- Push button in the wrist cap of a camera robot arm. The operator finds it by touch on a dim set; a lamp on the board beside its switch should show through it.
- Datum: inner face of the cap's roof, z outward.
- The roof is 3 mm thick, with a round hole 13.4 mm wide at the inner face and slightly wider outside.
- A switch plunger 2 mm across has its top at z = −3.9. It needs 3.5 N and travels 0.25 mm; the board lies at z = −5.4.
- The button must not fall out, nor hold the switch down when nobody touches it, and a push near its edge must work.
- The cap is lowered over it during assembly.
- 300 a year.

At 300 a year a mould for one button is hard to justify, so I print it in resin, which also lets the lamp's light through.

The barrel is 13 mm across, with 0.2 mm of play all round in the hole, and stands 2.5 mm above the roof so that a finger finds it. Its top edge is rounded by 0.8 mm. A 16 mm flange under the roof overlaps the hole by 1.3 mm a side and keeps the button captive.

The flange stops 0.5 mm short of the roof when the button rests on the plunger. That free play means a tight stack of parts cannot keep the switch pressed. Underneath, a pip 1.5 mm wide and 0.4 mm high meets the 2 mm plunger at its centre, so a push at the rim still ends up on the plunger.

CAD program (build123d, mm):

```python
"""Cap button."""

from build123d import *

BOARD_T = 1.6
CAP_RIM = 50
CAP_TOP = 60
BUTTON_D = 13
CAP_ROOF = 3
SWITCH = (4, 4, 1.5)
KEY_PLAY = 0.5
PIP_D, PIP_H = 1.5, 0.4  # under the button, so that a push at its edge reaches the plunger too


def outline(rows):
    """The corners (radius, z) of a turned section from rows of diameter, z and, where the edge is broken, its chamfer."""
    points, corners = [Vector(row[0] / 2, row[1]) for row in rows], []
    for k, row in enumerate(rows):
        near = (points[k - 1], points[(k + 1) % len(rows)])
        corners += [points[k] + (p - points[k]).normalized() * row[2] for p in near] if len(row) > 2 else [points[k]]
    return [(p.X, p.Y) for p in corners]


def turned(rows):
    """The sketch of a section that is revolved about Z."""
    with BuildSketch(Plane.XZ) as sketch:
        with BuildLine():
            Polyline(*outline(rows), close=True)
        make_face()
    return sketch.sketch


d = BUTTON_D
flange = BUTTON_D + 3
under = CAP_TOP - CAP_ROOF - CAP_RIM - BOARD_T - SWITCH[2]
proud = CAP_ROOF + 2.5

with BuildPart() as key:
    revolve(turned([(0, -under), (PIP_D, -under), (PIP_D, PIP_H - under), (flange, PIP_H - under), (flange, -KEY_PLAY), (d, -KEY_PLAY), (d, proud), (0, proud)]), Axis.Z)
    fillet(key.edges().sort_by(Axis.Z)[-1], 0.8)

result = key.part
```
